Twenty times a year we close a bearing housing from below, and the cover has to carry load. A ball screw pushes down on a pair of angular contact bearings, and their outer rings rest on your part. The force is 1,100 N rated and 2,400 N at stall.

Datum is the screw's axis and the housing's underside. The housing reaches 24 mm to each side, 16 mm back and 19 mm forward. Its front face is screwed against a flat upright, which runs on down past the cover. It has M3 threads at ±13.5 sideways and ±5.5 fore and aft. The outer rings are 22 mm in diameter and stand 0.6 mm out of the housing. The inner ring, 12.5 mm across, turns, and so does a 12 mm spacer that passes down through the cover. A 16 mm locknut starts 6.6 mm below the housing and is tightened with a hook spanner.

This cover is a loaded plate, so its bending decides the thickness. I mill it from aluminium flat bar, 4 mm thick and 48 x 34.5 mm. It follows the housing's outline except in front. An edge level with the housing's seat on the upright would have no clearance there, and a cover that stood even 0.1 mm proud would hold the housing off. The front edge therefore lies 0.5 mm back, at 18.5 mm from the axis.

A 17 mm hole clears the spacer by 2.5 mm all round and still leaves a 2.5 mm wide rim under the outer ring. Across the hole 17.5 mm of plate remains. Half the stall load, 1,200 N, acts there on a lever of 7.3 mm: 1,200 x 7.3 / 46.7 = 188 MPa. The alloy yields at about 275, so the plate holds.

The plate bears on the rings alone and stays 0.6 mm off the housing, so the bearings are always clamped. The four M3 screws therefore bend it as they are tightened. They are tightened crosswise and to only 600 N each, which together matches the stall load. Their heads are countersunk, which leaves the spanner free at the locknut.

The model, in build123d:

```python
"""Bearing cap. The origin is on the screw's axis in the cap's upper face, 0.6 mm below the housing's underside; +y is forward."""

import math
from collections import namedtuple
from build123d import *

UP = (0, 0, 1)
DOWN = (0, 0, -1)
RIGHT = (1, 0, 0)
ON = (Align.CENTER, Align.CENTER, Align.MIN)
CLEAR = {2.5: 2.9, 3: 3.4, 4: 4.5, 5: 5.5}
SUNK_HEAD = {3: 6.72, 5: 11.2}
MOUTH = 0.3  # the chamfer on a hole that a dowel enters or a hand meets
DOWEL_SLOT_L = 4
SEAL_LEAD = 0.9
SEAL_LEAD_ANGLE = 20
SEAL_LEAD_RISE = SEAL_LEAD * math.tan(math.radians(SEAL_LEAD_ANGLE))
Bore = namedtuple("Bore", "kind points way d depth through pitch", defaults=(False, 0))


def drilled(points, way, d, depth, through=False):
    return [Bore("drill", points, way, d, depth, through)]


def cleared(points, way, m, thickness):
    return drilled(points, way, CLEAR[m], thickness, True)


def countersunk(points, way, m, thickness):
    return cleared(points, way, m, thickness) + [Bore("sink", points, way, SUNK_HEAD[m], (SUNK_HEAD[m] - CLEAR[m]) / 2)]


def ahead(point, way, length):
    return tuple(p + length * w for p, w in zip(point, way))


def moved(points, way, length):
    return [ahead(p, way, length) for p in points]


def both(*points):
    """Each point on the right and on the left."""
    return [(side * x, y, z) for x, y, z in points for side in (1, -1)]


def about(origin, bores):
    """Holes that are laid out on the product, measured from a piece's origin."""
    return [b._replace(points=moved(b.points, origin, -1)) for b in bores]


def oblong(u0, u1, v0, v1, r=0):
    """An outline is a list of corners: two coordinates and a radius."""
    return [(u0, v0, r), (u1, v0, r), (u1, v1, r), (u0, v1, r)]


AXIS_Y = -19  # motor and ball screw
RAIL_W = 48
BLOCK_BACK = -35
THRUST_Z = 180
CAP_T = 4
CAP_SETBACK = 0.5  # keeps the front edge off the upright, on which the housing seats
THRUST_AT = (0, AXIS_Y, THRUST_Z)
CAP_SCREWS = both((13.5, AXIS_Y - 5.5, THRUST_Z), (13.5, AXIS_Y + 5.5, THRUST_Z))
CAP_OUTLINE = oblong(-RAIL_W / 2, RAIL_W / 2, BLOCK_BACK - AXIS_Y, -AXIS_Y - CAP_SETBACK, 0.5)
CAP_HOLES = about(THRUST_AT, drilled([ahead(THRUST_AT, DOWN, CAP_T)], UP, 17, CAP_T, True) + countersunk(moved(CAP_SCREWS, DOWN, CAP_T), UP, 3, CAP_T))


def arcs_and_lines(corners):
    """An outline as (start, end) lines and (start, middle, end) arcs."""
    points, bends = [Vector(u, v) for u, v, _ in corners], []
    for k, (p, corner) in enumerate(zip(points, corners)):
        a, b = (points[k - 1] - p).normalized(), (points[(k + 1) % len(points)] - p).normalized()
        r, half = corner[2], math.radians(a.get_angle(b)) / 2
        bends.append((p + a * (r / math.tan(half)), p + (a + b).normalized() * (r / math.sin(half) - r), p + b * (r / math.tan(half))))
    runs = [run for k, bend in enumerate(bends) for run in ((bends[k - 1][2], bend[0]), bend)]
    return [run for run in runs if (run[0] - run[-1]).length > 1e-6]


def pad(corners, plane, amount, mode=Mode.ADD, taper=0):
    with BuildSketch(plane) as sketch:
        with BuildLine():
            for run in arcs_and_lines(corners):
                Line(*run) if len(run) == 2 else ThreePointArc(*run)
        make_face()
    extrude(sketch.sketch, amount=amount, dir=plane.z_dir, taper=taper, mode=mode)


def pad_z(corners, z0, z1, mode=Mode.ADD):
    pad(corners, Plane.XY.offset(z0), z1 - z0, mode)


def dowel_slot(b):
    with BuildSketch(Plane(b.points[0], x_dir=RIGHT, z_dir=b.way)) as slot:
        SlotOverall(DOWEL_SLOT_L, b.d)
    with BuildSketch(Plane(b.points[0], x_dir=RIGHT, z_dir=b.way)) as mouth:
        SlotOverall(DOWEL_SLOT_L + 2 * MOUTH, b.d + 2 * MOUTH)
    extrude(slot.sketch, amount=b.depth, mode=Mode.SUBTRACT)
    extrude(mouth.sketch, amount=2 * MOUTH, taper=45, mode=Mode.SUBTRACT)


def holes(bores):
    for b in bores:
        if b.kind == "slot":
            dowel_slot(b)
            continue
        with Locations(*[Plane(p, z_dir=b.way).location for p in b.points]):
            if b.kind == "lead":
                Cone(b.d / 2 + SEAL_LEAD_RISE, b.d / 2, b.depth, align=ON, mode=Mode.SUBTRACT)
                continue
            if b.kind == "sink":
                Cone(b.d / 2, 0, b.d / 2, align=ON, mode=Mode.SUBTRACT) if b.depth >= b.d / 2 else Cone(b.d / 2, b.d / 2 - b.depth - 0.1, b.depth + 0.1, align=ON, mode=Mode.SUBTRACT)
                continue
            Cylinder(b.d / 2, b.depth, align=ON, mode=Mode.SUBTRACT)
            if b.kind == "drill" and not b.through:
                with Locations((0, 0, b.depth)):
                    Cone(b.d / 2, 0, 0.3 * b.d, align=ON, mode=Mode.SUBTRACT)  # the drill's point


with BuildPart() as cap:
    pad_z(CAP_OUTLINE, -CAP_T, 0)
    holes(CAP_HOLES)

result = cap.part
```
